This part turns a gripper arm through 90° and holds it against 40.5 N·m, half at each end. Distances run along its axis from the middle. Needle bearings for a 12 mm shaft sit at 14 to 22 mm each side, inside them thrust washers of 13 mm bore, 26 mm apart, and outside them O-rings of 11.5 mm fitted bore, which the shaft must pass. The arm's two legs clamp it at 27 to 37 mm each side, in V-seats for a 10 mm square standing on its corner. A 6 mm pin, parallel to the axis and 12 mm behind it, brings 3,375 N through two 3.25 mm links, centred at +7.9 and −11.2 mm. The housing leaves 27 mm of width, and radii of 9.2 mm round the shaft and 6.5 mm round the pin. 1,600 a year.

A crank fixed to a plain shaft would need a 40 N·m joint in 26 mm of width, so crank and shaft are one piece. It is turned from 16MnCr5, milled, case-hardened between the squares and ground. The needles then run straight on the 11.995 mm journals.

The crank is 25.9 mm wide, with a slot for one link and a rebate for the other. That leaves 18.8 mm of bore for the pin: 3,375 / (6 × 18.8) = 30 N/mm².

Each 10 mm square carries 20 N·m, about 20,250 / 196 = 103 N/mm² in shear if only the 10 mm round within it counts. Its corners would cut the O-ring, so they are turned to 11.3 mm, which passes the 11.5 mm ring. A 15° cone then opens the ring onto the journal. Beside the crank, an 11.7 mm undercut lets the grinding wheel run out under the thrust washer.

The model, in build123d:

```python
"""Crank shaft. Shaft and forked crank in one; the crank points to -y. Turned over, it serves the other arm."""

import math
from build123d import *

LEAD = 0.3  # lead-in at hole mouths and on pilots
CRANK_R = 12
CRANK_PIN = 6
RUN = 0.03
LINK_T = 3.25
LINK_PLAY = 0.05
CROSSHEAD_W = 12.4
INNER_LINK_X = CROSSHEAD_W / 2 + LINK_PLAY
OUTER_LINK_X = INNER_LINK_X + LINK_T + LINK_PLAY
JOURNAL, JOURNAL_GROUND = 12, 11.995  # 12 h6, the inner race of an HK1208
CRANK_W, CRANK_HUB_R, CRANK_TIP_R, FORK_SLOT = 25.9, 8, 5.5, LINK_T + 0.3
LINKS_X = (INNER_LINK_X + LINK_T / 2, -OUTER_LINK_X - LINK_T / 2)
REBATE_X, REBATE_FLAT, REBATE_LEAN = LINKS_X[1] + FORK_SLOT / 2, 6.15, 18  # for the outer link; its wall leans as the link does
UNDERCUT_D, UNDERCUT_FLAT, UNDERCUT_RAMP, UNDERCUT_R = 11.7, 0.7, 0.35, 0.6  # run-out for the grinding wheel, all under the thrust washer
SQUARE, SQUARE_FROM = 10, 26.7  # the squares stand on a corner
SQUARE_OVER_CORNERS, SEAL_LEAD = 11.3, 15  # the squares pass a fitted shaft seal untouched, and a cone of this angle, its edge polished round, opens it
SEAL_LEAD_FROM = SQUARE_FROM - (JOURNAL_GROUND - SQUARE_OVER_CORNERS) / 2 / math.tan(math.radians(SEAL_LEAD))
BLOCK_OUT = 74


def turned(*outline):
    """A solid of revolution about z through (radius, z) corners."""
    with BuildPart() as part:
        with BuildSketch(Plane.XZ):
            Polygon(*outline, align=None)
        revolve(axis=Axis.Z)
    return part.part


def hole(*steps, lead=LEAD, point=0):
    """The room of a stepped hole with a chamfered mouth at z = 0, reaching down -z; point: the depth of a drill's cone."""
    mouth = steps[0][0] / 2
    outline, top = [(0, 0), (mouth + lead, 0)], lead
    for d, depth in steps:
        outline += [(d / 2, -top), (d / 2, -depth)]
        top = depth
    outline = list(dict.fromkeys(outline))
    return turned(*outline, (0, -top - point))


def bore(tool, outward, *mouths):
    """Cuts the room of a hole at each mouth, in a face that looks the outward way."""
    with Locations(*[Plane(origin=mouth, z_dir=outward).location for mouth in mouths]):
        add(tool, mode=Mode.SUBTRACT)


def lever_outline(centre_a, radius_a, centre_b, radius_b):
    """Two round ends joined by their tangents."""
    a, b = Vector(centre_a), Vector(centre_b)
    along = (b - a).normalized()
    lean = math.degrees(math.acos((radius_a - radius_b) / (b - a).length))
    left, right = along.rotate(Axis.Z, lean), along.rotate(Axis.Z, -lean)
    with BuildSketch() as outline:
        with BuildLine():
            ThreePointArc(a + left * radius_a, a - along * radius_a, a + right * radius_a)
            Line(a + right * radius_a, b + right * radius_b)
            ThreePointArc(b + right * radius_b, b + along * radius_b, b + left * radius_b)
            Line(b + left * radius_b, a + left * radius_a)
        make_face()
    return outline.sketch


journal, cheek, neck, corner = JOURNAL_GROUND / 2, CRANK_W / 2, UNDERCUT_D / 2, SQUARE_OVER_CORNERS / 2
with BuildPart() as shaft:
    with BuildSketch(Plane.YZ):
        add(lever_outline((0, 0), CRANK_HUB_R, (-CRANK_R, 0), CRANK_TIP_R))
    extrude(amount=cheek, both=True)
    # The slot takes the inner link
    with BuildSketch():
        with Locations((LINKS_X[0], JOURNAL / 2 + CRANK_R)):
            Rectangle(FORK_SLOT, 2 * CRANK_R)
    revolve(axis=Axis.X, mode=Mode.SUBTRACT)
    bore(hole((CRANK_PIN + RUN, CRANK_W)), (1, 0, 0), (cheek, -CRANK_R, 0))
    for side in (1, -1):
        with Locations(Plane(origin=(0, 0, 0), z_dir=(side, 0, 0))):
            add(turned((0, cheek), (neck, cheek), (neck, cheek + UNDERCUT_FLAT), (journal, cheek + UNDERCUT_FLAT + UNDERCUT_RAMP),
                       (journal, SEAL_LEAD_FROM), (corner, SQUARE_FROM), (corner, BLOCK_OUT / 2 - 0.5), (corner - 0.5, BLOCK_OUT / 2), (0, BLOCK_OUT / 2)))
        fillet(shaft.edges().filter_by(GeomType.CIRCLE).sort_by_distance((side * cheek, 0, 0))[0], UNDERCUT_R)
        with BuildSketch(Plane.YZ.offset(side * SQUARE_FROM)):
            Circle(JOURNAL)
            Rectangle(SQUARE, SQUARE, rotation=45, mode=Mode.SUBTRACT)
        extrude(amount=side * BLOCK_OUT / 2, mode=Mode.SUBTRACT)
    # The rebate takes the outer link, and leaves most of the hub's face for the thrust washer
    with BuildSketch(Plane.YZ.offset(REBATE_X)):
        with PolarLocations(REBATE_FLAT, 1, start_angle=180 + REBATE_LEAN):
            Rectangle(2 * CRANK_R, 2 * CRANK_R, align=(Align.MIN, Align.CENTER))
    extrude(amount=-cheek, mode=Mode.SUBTRACT)

result = shaft.part
```
